The upright of a transfer arm is bolted to the top plate of its stand through this foot. The datum is the upright's axis on the top plate.

1. The upright has a 100 mm spigot, which passes through the foot and 8 mm on into the plate's bore. Above the foot it is 130 mm across.
2. The top plate has four M12 threads, 88 mm to each side of the axis and 58 mm in front of and behind it.
3. Another foot begins 84 mm in front of the axis.
4. The arm bends the joint with up to 1.4 kN·m, in any direction.
5. The upright must end up square to the plate.

Forty are needed a year, for indoor use with water spray.

The upright has to be joined to a plate and end up square, so I weld the two and machine afterwards. The flange is plasma-cut from S235 plate, 1 mm thicker than needed. Plasma leaves a rough, tapered hole, so the bore is cut undersize and turned to a sliding fit on the spigot before welding, and the screw holes are drilled. After welding its underside is faced round the spigot to leave 14 mm, which removes the weld's distortion.

In plan it is 210 × 160 mm. The front edge lies 80 mm from the axis, 4 mm short of the neighbouring foot. The 100 mm bore takes the spigot, which locates the joint, so the four screw holes can be an easy 13.5 mm.

With the bending taken across the narrow way, each screw of a pair pulls 1,400 / 0.116 / 2 = 6.0 kN, and along the long way 1,400 / 0.176 / 2 = 4.0 kN. The worst direction lies between them, toward a corner, where one screw pulls √(6.0² + 4.0²) = 7.2 kN. That is still light work for an M12. Their washers stand well outside the 130 mm foot and leave room for the weld.

The part in FreeCAD (millimetres):

```python
"""Column flange."""

import FreeCAD as App
import Part
from FreeCAD import Vector

CLEAR = {3: 3.4, 4: 4.5, 5: 5.5, 6: 6.6, 8: 9, 10: 11, 12: 13.5, 16: 17.5}
LEAD = 0.5  # lead-in chamfer of seats, spigots and shaft ends
DOWN = Vector(0, 0, -1)


def grid(x, y, cx=0, cy=0):
    """The corners of a rectangle, x and y to each side of its centre."""
    return [(cx + i * x, cy + j * y) for i in (-1, 1) for j in (-1, 1)]


COLUMN_FLANGE, COLUMN_FLANGE_T, COLUMN_SCREWS = (210, 160), 14, grid(88, 58)
COLUMN_PILOT = 100


def drilled(shape, places, d, depth):
    return shape.cut([Part.makeCylinder(d / 2, depth, place, DOWN) for place in places])


def bored(shape, places, d, depth, lead=LEAD):
    """A fitted seat with its lead-in."""
    shape = drilled(shape, places, d, depth)
    return shape.cut([Part.makeCone(d / 2 + lead, d / 2, lead, place, DOWN) for place in places])


def plate(x, y, t, r=2):
    box = Part.makeBox(x, y, t, Vector(-x / 2, -y / 2, 0))
    corners = [e for e in box.Edges if abs(e.CenterOfMass.z - t / 2) < 0.001]
    return box.makeFillet(r, corners)


p = plate(*COLUMN_FLANGE, COLUMN_FLANGE_T, 4)
p = bored(p, [Vector(0, 0, COLUMN_FLANGE_T)], COLUMN_PILOT, COLUMN_FLANGE_T)
p = drilled(p, [Vector(x, y, COLUMN_FLANGE_T) for x, y in COLUMN_SCREWS], CLEAR[12], COLUMN_FLANGE_T)

result = p
Part.show(result)
```
